Six square tubes, 15 mm wide, radiate from the centre of a multicopter at 30, 90, 150, 210, 270 and 330 degrees, and this part closes the hub above them; one is needed a year. Each tube has 5 mm sleeves at radii 57 and 95 mm that must be located here, and 14 N of lift at radius 400 mm. The part also carries a circuit board on M3 screws at a 45 mm square, a clear cover on M3 screws at radius 93 mm (60, 120, 240 and 300 degrees), two battery socket holders on M3 bolts at (±77, ±21) mm, and a receiver and an alarm, each up to 20 x 28 mm, taped on at (±57, 0); pairs of 4 mm battery leads rise at (±30, ±4.5) mm, and thin leads pass near radius 58 to 64 mm at 234 to 246 degrees.

Lift at radius 400 levers each tube at its two bolts: 14 x 305 / 38 = 112 N at the inner one and 126 N at the outer. A flat plate can take this where the tubes lie, so I rout it from 2 mm phenolic laminate, which needs no tool.

The body is a disc of 87 mm radius. Six lobes, 32 mm wide, carry it out to 103 mm, so each outer sleeve has 5.4 mm of plate beyond its hole. Fillets of 12 mm lead the load from lobe to disc. The twelve sleeve holes are 5.1 mm, close enough to locate the tubes; all screw holes are 3.2 mm. Four small ears reach the cover's screws.

Two slots of 18 x 9 mm pass the battery leads. Four 24 mm windows at radius 66 mm lighten the plate, and one of them passes the thin leads. There are none on the X axis, where the receiver and the alarm need a surface.

The model, in build123d:

```python
"""Upper hub plate."""

from math import cos, radians, sin
from build123d import *

M3_CLEAR = 3.2
LAMINATE = 2
ARM_ANGLES = [30 + 60 * k for k in range(6)]
ARM_BOLTS = (57, 95)
SLEEVE_HOLE = 5.1
HUB_RADIUS, HUB_LOBE, HUB_LOBE_WIDTH = 87, 103, 32
HUB_WINDOW_AT, HUB_WINDOW, HUB_CENTRE_HOLE = 66, 24, 36
SOCKET_AT = 82
SOCKET_HOLDER = (10, 52)
HOLDER_BOLTS = 42
STACK_SQUARE = 45
DOME_EARS = (60, 120, 240, 300)
DOME_EAR = 12
DOME_SCREWS_AT = 93
PACK_PADS_AT = 30
PACK_PAD_PITCH = 9
SIDES = (-1, 1)


def polar(radius, angle):
    return radius * cos(radians(angle)), radius * sin(radians(angle))


def square(side):
    return [(x * side / 2, y * side / 2) for x, y in ((1, 1), (-1, 1), (-1, -1), (1, -1))]


DOME_SCREWS = [polar(DOME_SCREWS_AT, a) for a in DOME_EARS]
HOLDER_HOLES = [(sx * (SOCKET_AT - SOCKET_HOLDER[0] / 2), sy * HOLDER_BOLTS / 2) for sx in SIDES for sy in SIDES]


def dome_ears():
    with BuildSketch() as ears:
        with Locations(*[Rot(0, 0, a) * Pos(DOME_SCREWS_AT - DOME_EAR / 2, 0) for a in DOME_EARS]):
            SlotCenterToCenter(DOME_EAR, DOME_EAR)
    return ears.sketch


def hub_outline(arm_hole, windows, ears=False):
    with BuildSketch() as outline:
        Circle(HUB_RADIUS)
        with PolarLocations(HUB_LOBE / 2, 6, ARM_ANGLES[0]):
            Rectangle(HUB_LOBE, HUB_LOBE_WIDTH)
        fillet(outline.vertices().filter_by(lambda v: Vector(v).length > HUB_LOBE), 7)
        fillet(outline.vertices().filter_by(lambda v: abs(Vector(v).length - HUB_RADIUS) < 0.01), 12)
        if ears:
            add(dome_ears())
            fillet(ear_roots(outline), 4)
            with Locations(*DOME_SCREWS):
                Circle(M3_CLEAR / 2, mode=Mode.SUBTRACT)
        Circle(HUB_CENTRE_HOLE / 2, mode=Mode.SUBTRACT)
        with Locations(*[polar(HUB_WINDOW_AT, a) for a in windows]):
            Circle(HUB_WINDOW / 2, mode=Mode.SUBTRACT)
        with Locations(*[polar(r, a) for r in ARM_BOLTS for a in ARM_ANGLES]):
            Circle(arm_hole / 2, mode=Mode.SUBTRACT)
        with Locations(*square(STACK_SQUARE), *HOLDER_HOLES):  # the circuit board's four screws, then the socket holders' bolts
            Circle(M3_CLEAR / 2, mode=Mode.SUBTRACT)
    return outline.sketch


def ear_roots(outline):
    return outline.vertices().filter_by(lambda v: abs(Vector(v).length - HUB_RADIUS) < 0.01 and any((Vector(v) - Vector(screw)).length < DOME_EAR for screw in DOME_SCREWS))


with BuildPart() as plate:
    with BuildSketch():
        add(hub_outline(SLEEVE_HOLE, DOME_EARS, ears=True))
        with GridLocations(2 * (PACK_PADS_AT + 1), 0, 2, 1):  # the battery leads rise here
            SlotCenterToCenter(PACK_PAD_PITCH, 9, rotation=90, mode=Mode.SUBTRACT)
    extrude(amount=LAMINATE)

result = plate.part
```
